Two linear axes need a firm end to their travel at both ends of a rail. The rail is 15 wide and lies on a flat bed, which is 8 mm thick on one axis and 10 mm on the other and can be reached from behind. Measure from the bed and the rail's centreline. The guide's end face is 31 wide and lies between 4 and 15 above the bed. It must land on two stock polyurethane buffers, 8 in diameter and 8 long, with M3 studs 6 long. Your part begins just beyond the rail's end. On both axes another component slides over it, 16 above the bed: it is 32 wide on one and 60 wide on the other. A stalled drive pushes with up to 200 N. One design for all four places, 120 a year.

The buffers must meet the guide squarely, one on each side of the rail. I set them 12 off the centreline and 10.5 above the bed. They then clear the rail by 0.5 mm and lie within the height of the guide's end face.

The block is 32 wide, 12 thick and 15 high, which leaves 1 mm under the components that slide over it. I mill it from 6061 in two set-ups. The M3 holes go right through.

Two M4 threads run up from the bed at ±5, between the buffers' holes, with 3.5 mm of metal to spare. Screws come from behind the bed, so no head stands in the way. At 200 N the block wants to tip over its rear edge: 200 x 10.5 / 6 = 350 N, shared by two M4 screws, which is little for them. It is symmetrical, so the same piece fits every end.

The part in FreeCAD (millimetres):

```python
"""Stop block. Its two buffers stand out of the face x = 0, one on each side of the rail, and meet the guide block's end squarely."""

import FreeCAD as App
import Part
from FreeCAD import Vector

X = Vector(1, 0, 0)
Z = Vector(0, 0, 1)
PRONG_W = 32
STOP_T, STOP_H, STOP_SCREW, STOP_BUFFER = 12, 15, 5, (12, 10.5)  # a block across each end of a rail carries two buffers

STOP_HOLES = [Vector(-STOP_T / 2, k * STOP_SCREW, 0) for k in (-1, 1)]
# Where the buffers bear on the block, each standing out toward X.
STOP_BUFFERS = [Vector(0, k * STOP_BUFFER[0], STOP_BUFFER[1]) for k in (-1, 1)]

part = Part.makeBox(STOP_T, PRONG_W, STOP_H, Vector(-STOP_T, -PRONG_W / 2, 0))
part = part.makeFillet(1, [e for e in part.Edges if e.BoundBox.ZLength > STOP_H / 2])

holes = [Part.makeCylinder(4 / 2, STOP_H, p, Z) for p in STOP_HOLES]
holes += [Part.makeCylinder(3 / 2, STOP_T, p - X * STOP_T, X) for p in STOP_BUFFERS]
for hole in holes:
    part = part.cut(hole)

result = part
Part.show(result)
```
